Two leads leave a motor under a small cast cover, and its foot must be sealed against dust and oil mist. The foot is 37 mm wide and 32 mm long. It stands on two castings that meet beneath it, about 19 mm from its front edge, and whose flats can differ by 0.2 mm in height.

Measured from that front edge and the centreline:
- metal feet of 5.2 mm diameter stand 14.5 mm to each side, 6.5 and 23 mm back; they hold the cover 1.6 mm off the flats;
- a cable clamp 18.4 mm wide sits on the flat from 9.2 to 19 mm back;
- behind it, a 17 mm wide opening for the leads runs on to 28.8 mm.

The seal is already on the leads when they are fitted, so the plugs and lugs on their inner ends, the largest 15.9 x 6.5 mm, must pass through it. It sees up to 90 °C; 6,000 a year.

The step between the two flats settles the thickness. Sheet of 2 mm, held at 1.6 mm by the cover's feet, is squeezed by 0.4 mm, twice the 0.2 mm step, so the lower flat still gets pressure. NBR stands the oil, and a steel-rule die cuts the shape in one stroke.

The outline is the cover's own foot, 37 x 32 mm. One window, 19 x 19.9 mm, goes round both the clamp and the lead opening. It clears the clamp by 0.3 mm a side and ends level with the opening at the back, where 3.2 mm of rubber remains.

Four 5.6 mm holes let the feet through to the metal. The narrowest strip, outside each hole, is 1.2 mm, so the gasket must be laid down with care.

The part in build123d (millimetres):

```python
"""Exit gasket.

The origin is the middle of its front edge, and y runs forward, so places further back are negative.
REAR_LENGTH, COVER_AT, EXIT_SCREW_AT and EXIT_FRONT_AT count back from a line 1 mm in front of that edge.
"""

from build123d import *

REAR_LENGTH = 20
COVER_GASKET_SET = 0.8
COVER_AT = REAR_LENGTH + COVER_GASKET_SET
WIRE_NOTCH_L = 9
EXIT_W = 37
EXIT_L = 32
EXIT_FRONT_AT = 1
EXIT_SCREW_X, EXIT_SCREW_AT = 14.5, (7.5, 24)
EXIT_STOP_D = 5.2
EXIT_GASKET_T = 2
GASKET_PLAY = 0.3  # round the lead clamp
JAW_FROM = 9.2
CLAMP_W = 18.4
EXIT_SCREWS = [(side * EXIT_SCREW_X, at) for at in EXIT_SCREW_AT for side in (-1, 1)]
EXIT_SCREW_SPOTS = [(x, EXIT_FRONT_AT - at) for x, at in EXIT_SCREWS]

with BuildPart() as gasket:
    with BuildSketch():
        RectangleRounded(EXIT_W, EXIT_L, 1, align=(Align.CENTER, Align.MAX))
        with Locations((0, GASKET_PLAY - JAW_FROM)):  # round the lead clamp and the notch; the inner plugs and lugs pass through it
            RectangleRounded(CLAMP_W + 2 * GASKET_PLAY, COVER_AT + WIRE_NOTCH_L - EXIT_FRONT_AT - JAW_FROM + GASKET_PLAY, 1,
                             align=(Align.CENTER, Align.MAX), mode=Mode.SUBTRACT)
        with Locations(*EXIT_SCREW_SPOTS):
            Circle(EXIT_STOP_D / 2 + 0.2, mode=Mode.SUBTRACT)
    extrude(amount=EXIT_GASKET_T)

result = gasket.part
```
